For a flat strain wave unit we need the turning ring of the output bearing, 3,000 a year. z = 0 is its face against the ring gear, rising into the unit.

The ring gear is 70 mm across with a 53.98 mm spigot, 2 mm long, sealed by an O-ring of 1 mm cord round it. Through the gear come the customer's sixteen M3 screws on 62 mm, first at 11.25°, and four assembly screws, M3, on the same circle, first at 45°, reaching 4.8 mm. Forty-four crossed rollers, 5 mm in diameter and 4.9 mm long, run with centres on 71 mm at z = 11.5. A 70 mm lip seal covers z = 0.3 to 5.3. Inside flexes an oval toothed sleeve, up to 51.7 mm across; its thin diaphragm lies at z = 16.3, joined to it by a 1.5 mm radius.

The tilting moment is 150 N m, and the bearing must have no play.

The worst roller carries 4 × 150 / (44 × 0.0355) × √2 = 543 N, so the raceway has to be hard. I turn the ring from 100Cr6 tube, harden raceway and seal track and grind them, and leave the threads soft.

The outside is 70 mm, which serves as seal track in front of the rollers and as land beside them. The 90° vee has a groove 1 mm wide at its root, so the wheel finishes both flanks.

All twenty M3 threads are 6 mm deep. Their drill points end at z = 7.3, before the raceway begins at 8.5.

A 54 mm bore centres the gear's spigot and clears the oval sleeve by more than 1 mm a side. At its front a step, 1.4 mm wide and 0.8 mm deep, holds the O-ring. The ring ends at z = 15.7, 0.6 mm short of the diaphragm, and a 1 mm chamfer keeps its edge away from the radius.

The model, in CadQuery:

```python
"""Hat inner race. z rises as in the brief, but from the ring gear's far face: the brief's z = 0 is z = 8.5 here."""

import math
import cadquery as cq

EDGE = 0.3  # edge break and lead-in
PITCH = 0.5  # ISO coarse thread M3
DRILL_POINT = 140
ROLLER_GAP = 1  # between the lands of the two races
PRELOAD = 0.004  # each bearing is measured, and filled with the grade of roller that is this much too thick for it
RELIEF = 1  # width of the groove in the root of a raceway
GLAND_WIDTH, GLAND_DEPTH = 1.5, 0.8

HAT_GEAR_D = 70
HAT_GEAR_T = 8.5
HAT_BEARING_T = 17.5
HAT_SEAT = HAT_GEAR_T + HAT_BEARING_T
BRIM_PILOT_LENGTH = 1.2
HAT_INNER_BACK = HAT_SEAT - BRIM_PILOT_LENGTH - 0.6
HAT_REGISTER = 54
RACE_PITCH_D, RACE_Z, ROLLER = 71, 20, 5
HAT_SCREW = 3
HAT_THREAD_DEPTH = 6
HOLE_CIRCLE = 62
HOLE_MOUTH = 0.2


def point_length(d):
    return d / 2 / math.tan(math.radians(DRILL_POINT / 2))


def raceway():
    """Half section of the 90 degree raceway with its relief, in rising z."""
    reach = (ROLLER - PRELOAD) / math.sqrt(2)  # from the middle of a roller to the root of the raceway
    land, flank = ROLLER_GAP / 2, reach - RELIEF / 2
    steps = ((land, reach - land), (flank, RELIEF / 2), (reach, RELIEF / 2))
    side = [(RACE_PITCH_D / 2 - rise, half) for rise, half in steps]
    return [(r, RACE_Z - half) for r, half in side] + [(r, RACE_Z + half) for r, half in reversed(side)]


def hat_inner_profile():
    """Half section of the race, with its chamfers."""
    inner, outer = HAT_REGISTER / 2, HAT_GEAR_D / 2
    rebate = inner + GLAND_WIDTH - 0.1
    gland = HAT_GEAR_T + GLAND_DEPTH
    return [
        (inner, gland + 0.2),
        (inner + 0.2, gland),
        (rebate, gland),
        (rebate, HAT_GEAR_T),
        (outer - EDGE, HAT_GEAR_T),
        (outer, HAT_GEAR_T + EDGE),
        *raceway(),
        (outer, HAT_INNER_BACK - EDGE),
        (outer - EDGE, HAT_INNER_BACK),
        (inner + 1, HAT_INNER_BACK),
        (inner, HAT_INNER_BACK - 1),
    ]


# One threaded hole, from its mouth at z = 0; the thread is drawn at its major diameter
core = HAT_SCREW - PITCH
drilled = HAT_THREAD_DEPTH + 1.6 * PITCH  # a blind tap needs room under its tip
hole = (
    cq.Workplane("XZ")
    .polyline([
        (0, 0),
        (HAT_SCREW / 2 + HOLE_MOUTH, 0),
        (HAT_SCREW / 2, HOLE_MOUTH),
        (HAT_SCREW / 2, HAT_THREAD_DEPTH),
        (core / 2, HAT_THREAD_DEPTH),
        (core / 2, drilled),
        (0, drilled + point_length(core)),
    ])
    .close()
    .revolve(360, (0, 0, 0), (0, 1, 0))
    .val()
)


def threads(count, phase):
    """A ring of threaded holes in the face toward the gear."""
    return (
        cq.Workplane("XY", origin=(0, 0, HAT_GEAR_T))
        .polarArray(HOLE_CIRCLE / 2, phase, 360, count)
        .eachpoint(lambda loc: hole.moved(loc), True)
    )


result = (
    cq.Workplane("XZ")
    .polyline(hat_inner_profile())
    .close()
    .revolve(360, (0, 0, 0), (0, 1, 0))
    .cut(threads(16, 11.25))  # output threads
    .cut(threads(4, 45))  # gear screw threads
)
```
